- Joins the last drive of a robot arm to its tools, and carries a guiding grip. 2,000 a year.
- Datum: the tool face and its axis; 0° is the locating pin.
- Tool side: ISO 9409-1-50-4-M6.
- Drive side: a 60 mm round end, 20 mm behind the face, with four M4 threads on a 48 mm circle, the first at -22.5°. Screw heads within 33 mm diameter stand 3 mm out of it.
- The drive's 76 mm rim lies further back and must be covered to 54.6 mm behind the face.
- Grip at 45°, 18 mm behind the face: an 8 mm boss that enters 2 mm, with an M4 thread.
- M8 panel socket at 225°, 18 mm behind. A 1.8 mm lead leaves at 20°, 15.5 mm behind. Both leads have 5 x 10 x 12 mm plugs to be housed.
- Torque up to 18 N m. Dry rooms; in plain view and often touched.

Nearly everything here is round about one axis, so I turn it from 6061-T6, mill it from both ends and cross-drill the ring.

A ring 87 mm outside and 78 mm inside covers the drive's rim with 1 mm to spare. A solid floor in front of it carries both bolt patterns. The drive centres in a recess 2 mm deep.

The M4 screws go in from the tool face, so the flange comes off without opening the wrist. Their heads lie 0.5 mm below the face. At 18 N m each screw's share is 18/(4 x 0.024) = 188 N, which clamping friction holds. Set 22.5° from the M6 threads and the pin, their counterbores keep 2.9 mm of wall.

Three channels, 12 mm wide, are milled into the floor from the back for the two plugs and the grip's screw. The M6 threads are 9.5 mm deep, so that their drill points stop just short of the channels. The surface is polished, as hands and eyes meet it.

CAD program (CadQuery, mm):

```python
"""Tool flange. z runs along its axis toward the tool; the tool face lies at z = 107, and the locating pin on +x."""

import math
import cadquery as cq

FLANGE_DISTANCE = 107
FLANGE_SEAM = 52
SEAM = 0.4  # each link stops this far short of the plane between two links
FLANGE_R, FLANGE_BOLT_R, FLANGE_RECESS_R, FLANGE_PIN, FLANGE_THREAD = 31.5, 25, 15.75, 6, 9.5  # ISO 9409-1-50-4-M6
RING_R, RING_BORE_R, SOCKET_Z, GRIP_ANGLE = 43.5, 39, 89, 45
GRIP_SEAT = 34.5
GRIP_BOSS_D = 8
GRIP_SPIGOT = 2
SEAT_SLOT = 16, 8
CHANNEL_W, CHANNEL_FLOOR, BUTTON_ANGLE, BUTTON_HOLE, FLANGE_SINK = 12, 94, -25, 3, 4.5
LEAD_PLUG = (5, 10, 12)
LEAD_Z, CHANNEL_REACH = CHANNEL_FLOOR - LEAD_PLUG[0] / 2, RING_BORE_R - 0.2 - CHANNEL_W / 2
CHANNELS = (CHANNEL_REACH, 180), (CHANNEL_REACH, BUTTON_ANGLE), (GRIP_SEAT - SEAT_SLOT[1], 0)
CLEARANCE = {2: 2.4, 2.5: 2.9, 3: 3.4, 4: 4.5, 6: 6.6, 8: 9}
PITCH = {2: 0.4, 2.5: 0.45, 3: 0.5, 4: 0.7, 6: 1, 8: 1.25}
SMALL_FOOT_R, SMALL_FOOT_Z, SMALL_CONE_R = 17, -29, 30
FIT = 0.015
LINK_BOLT_R, LINK_BOLT_ANGLE = 24, 22.5  # four M4 in a small output, for links 6 and 7
SMALL_END_Z = SMALL_FOOT_Z - 6


def chamfered(profile):
    """The corners of a profile; a third number at a corner is its chamfer."""
    points = []
    for before, corner, after in zip([profile[-1], *profile], profile, [*profile[1:], profile[0]]):
        if len(corner) == 2:
            points.append(corner)
            continue
        for other in (before, after):
            share = corner[2] / math.dist(corner[:2], other[:2])
            points.append(tuple(c + (o - c) * share for c, o in zip(corner[:2], other)))
    return points


def revolved(profile):
    """A profile of (radius, height) turned about z."""
    return cq.Workplane("XZ").polyline(chamfered(profile)).close().revolve(360, (0, 0), (0, 1))


def blind_thread(d, depth):
    """What drill and tap take out below z = 0: the thread, and the core hole two pitches deeper."""
    core_r, floor = (d - PITCH[d]) / 2, -depth - 2 * PITCH[d]
    return revolved([(0, 2), (d / 2, 2), (d / 2, -depth), (core_r, -depth), (core_r, floor), (0, floor - 0.36 * core_r)])


def flange_housing_profile():
    top, seat, step = FLANGE_SEAM + SEAM, FLANGE_SEAM - SMALL_END_Z, FLANGE_DISTANCE - 6
    pilot_r = SMALL_CONE_R + FIT
    return [
        (RING_BORE_R, top, 0.5), (RING_R, top, 0.4), (RING_R, step, 3), (FLANGE_R, step), (FLANGE_R, FLANGE_DISTANCE, 0.5),
        (FLANGE_RECESS_R, FLANGE_DISTANCE, 0.5), (FLANGE_RECESS_R, step), (11, step), (11, step - 3), (SMALL_FOOT_R + 0.5, step - 3),
        (SMALL_FOOT_R + 0.5, seat), (pilot_r, seat), (pilot_r, seat - 2, 0.4), (RING_BORE_R, seat - 2),
    ]


def on_the_ring(angle, z):
    """A place on the flange's ring, at an angle from the grip, with z pointing out."""
    turn = math.radians(GRIP_ANGLE + angle)
    way = (math.cos(turn), math.sin(turn), 0)
    return cq.Plane((RING_R * way[0], RING_R * way[1], z), (0, 0, 1), way)


face = cq.Workplane("XY", origin=(0, 0, FLANGE_DISTANCE))
housing = revolved(flange_housing_profile())

# ISO 9409-1-50-4-M6
thread = blind_thread(6, FLANGE_THREAD).translate((FLANGE_BOLT_R, 0, FLANGE_DISTANCE))
for angle in (45, 135, 225, 315):
    housing = housing.cut(thread.rotate((0, 0, 0), (0, 0, 1), angle))
housing = housing.copyWorkplane(face).moveTo(FLANGE_BOLT_R, 0).hole(FLANGE_PIN, 7)
housing = (
    housing.copyWorkplane(face)
    .polarArray(LINK_BOLT_R, -LINK_BOLT_ANGLE, 360, 4)
    .cboreHole(CLEARANCE[4], 2 * 3.75, FLANGE_SINK)
)

# channels for the leads, and the seat of the grip's screw
floor = cq.Workplane("XY", origin=(0, 0, CHANNEL_FLOOR))
channels = (
    floor.transformed(rotate=(0, 0, GRIP_ANGLE))
    .center(GRIP_SEAT - SEAT_SLOT[1] / 2, 0)
    .slot2D(*SEAT_SLOT, 90)
    .extrude(-12)
)
for reach, angle in CHANNELS:
    channels = channels.union(
        cq.Workplane("XY", origin=(0, 0, CHANNEL_FLOOR))
        .transformed(rotate=(0, 0, GRIP_ANGLE + angle))
        .center(reach / 2, 0)
        .slot2D(reach + CHANNEL_W, CHANNEL_W)
        .extrude(-12)
    )
housing = housing.cut(channels)

for angle, z, hole_d in (
    (180, SOCKET_Z, 8),
    (BUTTON_ANGLE, LEAD_Z, BUTTON_HOLE),
    (0, SOCKET_Z, CLEARANCE[4]),
):
    housing = housing.cut(cq.Workplane(on_the_ring(angle, z)).circle(hole_d / 2).extrude(-10))
boss = revolved([(0, 1), (GRIP_BOSS_D / 2, 1), (GRIP_BOSS_D / 2, -GRIP_SPIGOT - 0.3), (0, -GRIP_SPIGOT - 0.3 - 0.3 * GRIP_BOSS_D)])
housing = housing.cut(cq.Workplane(obj=boss.val().moved(on_the_ring(0, SOCKET_Z).location)))

result = housing
```
